Inside a robot wrist, a small shaft takes drive from a bevel wheel with an 8 mm D-shaped bore and turns a 100-tooth ring gear of module 0.8, on an axis 46.8 mm away, that peaks at 22 N m. Measured from the wrist's bend axis, the bevel hub ends at 18 mm, two 10 × 19 × 5 mm bearings start at 36 and 54 mm, and the ring gear's teeth lie at 61 to 71 mm. A loose sleeve of 10.05 mm bore on the shaft passes the bevel wheel's thrust from its hub to the rear bearing. Both bearings are pressed on first, with a spacer between their outer races, and the set then goes into a 19 mm bore from the ring gear's side, pushed by a tube on the outer race; the shaft runs in grease, and the yearly need is 3,000.

A 46.8 mm centre distance at module 0.8 leaves 17 teeth. They carry 22 / 0.040 = 550 N at the peak, about 230 MPa of bending over 10 mm of width. Such small teeth need a hard skin on a tough core, so I use 16MnCr5, case-hardened on the teeth only.

Gear and shaft are one piece, turned from bar and hobbed, because a separate gear on a 10 mm shaft would have hardly any rim. The teeth overhang the front bearing by 9.5 mm, which bends the 10 mm journal with about 57 MPa.

The shoulder behind the teeth is 11.4 mm, just under the 11.6 mm root circle, so the hob runs out over it freely. The front bearing seats against this shoulder, so its edge stays sharp, only deburred, which gives a seat about 0.4 mm wide. The 0.4 mm chamfer of the other corners would end the flat at 10.6 mm, just where the bearing's own 0.3 mm corner ends, and the inner ring would find no flat to sit on. The tips measure 15.2 mm, and a tube can pass over them to press on the 19 mm bearing. The rear end is 8 mm with a flat 1 mm deep for the bevel wheel. Journals are 0.005 mm oversize to grip the inner rings.

CAD program (build123d, mm):

```python
"""J6 pinion."""

import math
from collections import namedtuple
from build123d import *

LEAD_IN = 0.4
GRIP = 0.005  # a k5 journal
SLOT_SWING = 3.5
GROOVE = 2.5
RING_CUTS = {"groove": GROOVE, "track": 12}  # their widths
PITCH = {3: 0.5, 4: 0.7, 5: 0.8, 6: 1, 8: 1.25, 10: 1.5, 16: 2}
WAYS = {"+X": Vector(1, 0, 0), "-X": Vector(-1, 0, 0), "+Y": Vector(0, 1, 0), "-Y": Vector(0, -1, 0), "+Z": Vector(0, 0, 1), "-Z": Vector(0, 0, -1)}
CENTRE = (0, 0)


def sign(way):
    return 1 if way[0] == "+" else -1


def point(way, level, spot=CENTRE):
    k = "XYZ".index(way[1])
    return Vector(*spot[:k], level, *spot[k:])


def on(way, level, spot=CENTRE, turn=0):
    """The place of a piece that stands on that face, its own z along the way."""
    return Location(Plane(point(way, level, spot), x_dir=(0, 1, 0) if way[1] == "X" else (1, 0, 0), z_dir=WAYS[way])) * Rot(0, 0, turn)


def polar(radius, angle, centre=CENTRE):
    return centre[0] + radius * math.cos(math.radians(angle)), centre[1] + radius * math.sin(math.radians(angle))


def oblong(u0, u1, v0, v1, radius=0):
    return [(u0, v0, radius), (u1, v0, radius), (u1, v1, radius), (u0, v1, radius)]


def outline(corners, way="+Z", level=0):
    """A flat face through corners (u, v) or (u, v, radius)."""
    spots, runs = [point(way, level, c[:2]) for c in corners], []
    for k, here in enumerate(spots):
        radius = corners[k][2] if len(corners[k]) > 2 else 0
        a, b = (spots[k - 1] - here).normalized(), (spots[(k + 1) % len(spots)] - here).normalized()
        half = math.radians(a.get_angle(b)) / 2
        leg = radius / math.tan(half)
        runs.append((here + a * leg, here + (a + b).normalized() * (radius / math.sin(half) - radius), here + b * leg) if radius else (here,))
    edges = []
    for before, run in zip(runs[-1:] + runs, runs):
        if (run[0] - before[-1]).length > 1e-6:
            edges.append(Edge.make_line(before[-1], run[0]))
        if len(run) > 1:
            edges.append(Edge.make_three_point_arc(*run))
    face = Face(Wire(edges))
    return face if face.normal_at().dot(WAYS[way]) > 0 else outline(corners[::-1], way, level)


def prism(way, start, end, corners, draft=0, edge=0):
    """An outline extruded from one level to another, with draft and a rounded far edge."""
    face, depth = outline(corners, way, start), abs(end - start)
    solid = Solid.extrude(face, WAYS[way] * depth)
    if draft:
        walls = [f for f in solid.faces() if abs(f.normal_at().dot(WAYS[way])) < 0.5]
        solid = solid.draft(walls, Plane(on(way, start)), draft)
    if edge:
        solid = solid.fillet(edge, solid.faces().sort_by(Axis((0, 0, 0), WAYS[way]))[-1].edges())
    return solid


def spun(axis, corners, spot=CENTRE):
    """A body of revolution through corners (radius, level) or (radius, level, rounding)."""
    return Solid.revolve(outline(corners, "-Y"), 360, Axis.Z).moved(on("+" + axis, 0, spot, 90 if axis == "X" else 0))


Cut = namedtuple("Cut", "kind what way level spots size depth")


def faced(what, way, level, corners, rise=8):
    """A flat face: all that stands over it within the outline is milled away."""
    return Cut("face", what, way, level, corners, 0, rise)


def slot_arc(spot):
    """Start, middle and end of a curved slot."""
    return [polar(math.hypot(*spot), math.degrees(math.atan2(spot[1], spot[0])) + k * SLOT_SWING) for k in (-1, 0, 1)]


def machine(cuts):
    """Takes the listed features out of the part that is being built."""
    for kind, _, way, level, spots, size, depth in cuts:
        r = size / 2
        if kind == "face":
            add(prism(way, level, level + sign(way) * depth, spots), mode=Mode.SUBTRACT, clean=False)
            continue
        if kind in RING_CUTS:
            add(spun("Z", oblong(r - RING_CUTS[kind] / 2, r + RING_CUTS[kind] / 2, -depth, 0)).moved(on(way, level)), mode=Mode.SUBTRACT, clean=False)
            continue
        if kind == "slot":
            face = Plane(on(way, level))
            arcs = [Edge.make_three_point_arc(*[face.to_local_coords(point(way, level, place)) for place in slot_arc(spot)]) for spot in spots]
            add([Solid.extrude(Face(arc.offset_2d(r)), (0, 0, -depth)).moved(face.location) for arc in arcs], mode=Mode.SUBTRACT, clean=False)
            continue
        if kind == "sink":
            wall = [(r, 0), (r, depth)]
        elif kind == "seat":
            wall = [(r, 0), (r, depth - LEAD_IN), (r + LEAD_IN, depth)]
        elif kind in ("tap", "jig"):
            core = r - PITCH[size] / 2
            wall = [(core, -depth - 2 * PITCH[size]), (core, -depth), (r, -depth), (r, 0)]
        else:
            wall = [(r, -depth), (r, 0)]
        tool = spun("Z", [(0, wall[0][1] - 0.5 * r * (kind == "gauge")), *wall, (0, wall[-1][1])])
        add([tool.moved(on(way, level, spot)) for spot in spots], mode=Mode.SUBTRACT, clean=False)


SMALL_SHAFT = 8
SHAFT_FLAT = 3  # from the axis of an 8 mm shaft
J6_MODULE = 0.8
J6_PINION = 17
J6_TEETH = (61, 71)
SHAFT_BEARINGS = (36, 54)
Round = namedtuple("Round", "outside inside")
BACKLASH, LAPPED = 0.06, 0.01  # off a tooth's thickness: as a rule, and in this pair, which is lapped and whose mesh is set at fitting
Teeth = namedtuple("Teeth", "module count start end thinned", defaults=[BACKLASH])


def steps(start, *lands):
    """A stepped contour (diameter, level), from lands (diameter, where it ends)."""
    levels = [start, *(end for _, end in lands)]
    return [(d, level) for k, (d, _) in enumerate(lands) for level in levels[k : k + 2]]


def broken(contour, side):
    """The contour with its outer corners chamfered. side: 1 outside, -1 in a bore."""
    # A step of less than 1.5 in diameter stays sharp: the front bearing needs all of its shoulder's flat
    padded, out = [(contour[0][0] - 9 * side, contour[0][1]), *contour, (contour[-1][0] - 9 * side, contour[-1][1])], []
    for before, (d, z), after in zip(padded, padded[1:], padded[2:]):
        if before[1] == z and side * (d - before[0]) > 1.5 and after[0] == d:
            out += [(d - 2 * side * LEAD_IN, z), (d, z + LEAD_IN)]
        elif after[1] == z and side * (d - after[0]) > 1.5 and before[0] == d:
            out += [(d, z - LEAD_IN), (d - 2 * side * LEAD_IN, z)]
        else:
            out.append((d, z))
    return out


def half_section(shape):
    inside = broken(shape.inside, -1) if shape.inside else [(0, shape.outside[0][1]), (0, shape.outside[-1][1])]
    return outline([(d / 2, z) for d, z in broken(shape.outside, 1) + inside[::-1]], "-Y")


def half_tooth(module, count, radius, thinned=BACKLASH):
    """Half the angle that a 20 degree involute tooth spans at that radius."""
    pressure = math.radians(20)
    roll = math.acos(min(module * count / 2 * math.cos(pressure) / radius, 1))
    return math.degrees((math.pi / 2 - thinned / module) / count + math.tan(pressure) - pressure - math.tan(roll) + roll)


def tooth_gaps(teeth):
    """What the hob takes from a blank. A tooth points along x."""
    module, count, start, _, thinned = teeth
    root, over = module * (count / 2 - 1.25), module * (count / 2 + 1.1)
    foot = max(root, module * count / 2 * math.cos(math.radians(20)))
    left, right = ([polar(r, 180 / count + side * (180 / count - half_tooth(module, count, r, thinned))) for r in (root, foot, (2 * foot + over) / 3, over)] for side in (1, -1))
    edges = [Edge.make_three_point_arc(*left[1:]), Edge.make_three_point_arc(left[3], polar(over, 180 / count), right[3]), Edge.make_three_point_arc(*right[1:]), Edge.make_line(left[0], right[0])]
    edges += [Edge.make_line(*flank[:2]) for flank in (left, right) if foot > root]
    return [Face(Wire(edges)).moved(Location((0, 0, start), (0, 0, 360 * k / count))) for k in range(count)]


def hob(teeth):
    add([Solid.extrude(gap, (0, 0, teeth.end - teeth.start)) for gap in tooth_gaps(teeth)], mode=Mode.SUBTRACT)


def shaft_flat(what, start, end):
    return faced(what, "+X", SHAFT_FLAT, oblong(-9, 9, start, end, 4.5 if end - start > 10 else 2), 2)


J6_PINION_TEETH = Teeth(J6_MODULE, J6_PINION, *J6_TEETH, LAPPED)
BEVEL_HUB = 18
J6_PINION_SHAPE = Round(steps(8, (SMALL_SHAFT - 0.02, BEVEL_HUB), (10 + GRIP, SHAFT_BEARINGS[1] + 5), (11.4, J6_TEETH[0]), (J6_MODULE * (J6_PINION + 2), J6_TEETH[1])), None)
J6_PINION_CUTS = [shaft_flat("flat for the bevel wheel", 5, BEVEL_HUB)]

with BuildPart() as pinion:
    revolve(half_section(J6_PINION_SHAPE), Axis.Z)
    hob(J6_PINION_TEETH)
    machine(J6_PINION_CUTS)

result = pinion.part
```
